A robot's forearm joint has a hollow gear with a hollow motor behind it. A lining must keep the cable, which hardly moves, off the motor's fast shaft. Distances run from a shoulder inside the gear's output sleeve.

- Sleeve: 9.06 mm bore from 0 to 29.5 mm; the lining is fixed here and turns with it, at 20 rpm at most. The shoulder's opening is 8 mm.
- Motor shaft: 11 mm bore from 30 to 69 mm, up to 2000 rpm. No contact allowed.
- Guide bush: 9.6 mm bore from 69.5 mm to a ledge at 72.5 mm, whose opening is also 8 mm.
- Cable: 5.5 mm thick, drawn through after assembly. Allow 10 N of side pull at the free end.
- Fifty a year.

With only 11 mm inside the motor shaft, the lining needs a thin wall and must still be stiff over the 42.5 mm that stand free of the sleeve. Drawn 304 tube, 9 mm across with a 0.5 mm wall, does this. It is sawn to 72 mm and bonded into the sleeve.

The bore of 8 mm matches the openings at both ends and leaves 2.5 mm over the cable. Shoulder and ledge would cover the edges of plain square ends only while the tube is centred, because their openings are no narrower than its bore. When the far end leans by the 0.12 mm worked out below, a plain inner edge would stand that far proud of the ledge's opening, and a saw burr there would cut the cable. So both inner edges are deburred and chamfered by 0.2 mm before the tube is bonded in. The end's edge then stays 0.2 - 0.12 = 0.08 mm behind the ledge's opening, and only the chamfer's blunt inner corner stands proud. The chamfer leaves 0.3 mm of the wall as a flat end. At the far end 0.5 mm remains before the ledge.

The gap to the motor shaft is 1 mm all round. The 0.06 mm glue gap lets the far end lean by 0.06 / 29.5 × 57 = 0.12 mm, inside the bush's 0.3 mm. A 10 N pull bends the steel by only about 0.01 mm. Nylon of the same section would bend about 1 mm and lean on the bush.

CAD program (build123d, mm):

```python
"""Forearm cable tube. z = 0 lies on the sleeve's shoulder, and the brief's distances run along -z."""

import math
from functools import cache
from build123d import *

LEAD_IN = 0.5  # chamfer on bores and spigots
PITCH = {2: 0.4, 2.5: 0.45, 3: 0.5, 4: 0.7, 5: 0.8, 6: 1, 8: 1.25}
CLEAR = {2: 2.4, 2.5: 2.9, 3: 3.4, 4: 4.5, 5: 5.5, 6: 6.6, 8: 9}
SUNK_HEAD = 2.24  # ISO 10642: head across, in thread diameters
SUNK_BELOW = 0.3  # a countersunk head lies this far under a round wall
FLARE = 0.7
TUBE_EDGE = 0.2  # chamfer on a steel tube's inner edges: a tube that leans brings them toward the cable
STEEL_TUBES = {"Long cable tube": (14, 0.5, 97), "Wide cable tube": (14, 0.5, 88), "Forearm cable tube": (9, 0.5, 72), "Narrow cable tube": (9, 0.5, 59)}  # through the rotors of the roll joints
NYLON_TUBES = {"Shoulder cable tube": (15, 1, 80), "Pitch cable tube": (12, 1, 68)}  # for other joints; both mouths are flared
TUBES = STEEL_TUBES | NYLON_TUBES


def pilot_depth(holes):
    return holes.depth + 4 * PITCH[holes.d]


def drill(*sets):
    """Cuts these holes in the piece that is being built."""
    for h in sets:
        r = h.d / 2
        if h.kind == "tap":
            core = r - PITCH[h.d] / 2
            outline = [(r, 0), (r, -h.depth), (core, -h.depth), (core, -pilot_depth(h)), (0, -pilot_depth(h))]
        elif h.kind == "sink":
            mouth, r = SUNK_HEAD * r + SUNK_BELOW, CLEAR[h.d] / 2
            outline = [(mouth, 0), (r, r - mouth), (r, -h.depth), (0, -h.depth)]
        elif h.kind == "seat":
            outline = [(r + LEAD_IN, 0), (r, -LEAD_IN), (r, -h.depth), (0, -h.depth)]
        else:
            outline = [(r, 0), (r, -h.depth), (0, -h.depth)]
        cutter = Solid.revolve(Face(Wire.make_polygon([(x, 0, z) for x, z in [(0, 0), *outline]])), 360, Axis.Z)
        add([place * cutter for place in h.places], mode=Mode.SUBTRACT)


def chamfered(points):
    """A turned outline (r, z); a third number breaks that corner."""
    out = []
    for k, (r, z, *size) in enumerate(points):
        for other in (points[k - 1], points[(k + 1) % len(points)]) if size else ():
            run = math.dist((r, z), other[:2])
            out.append((r + (other[0] - r) * size[0] / run, z + (other[1] - z) * size[0] / run))
        out += [] if size else [(r, z)]
    return out


def turned(outline, *holes):
    with BuildPart() as piece:
        with BuildSketch(Plane.XZ):
            Polygon(*chamfered(outline), align=None)
        revolve(axis=Axis.Z)
        drill(*holes)
    return piece.part


def tube_inside(name):
    d, wall, _ = TUBES[name]
    return d - 2 * wall


def cable_tube_outline(name):
    (d, _, length), bore, edge = TUBES[name], tube_inside(name), FLARE if name in NYLON_TUBES else TUBE_EDGE
    return [(bore / 2, -length, edge), (d / 2, -length), (d / 2, 0), (bore / 2, 0, edge)]


def cable_tube(name):
    return turned(cable_tube_outline(name))


@cache
def make_forearm_cable_tube():
    return cable_tube("Forearm cable tube")


result = make_forearm_cable_tube()
```
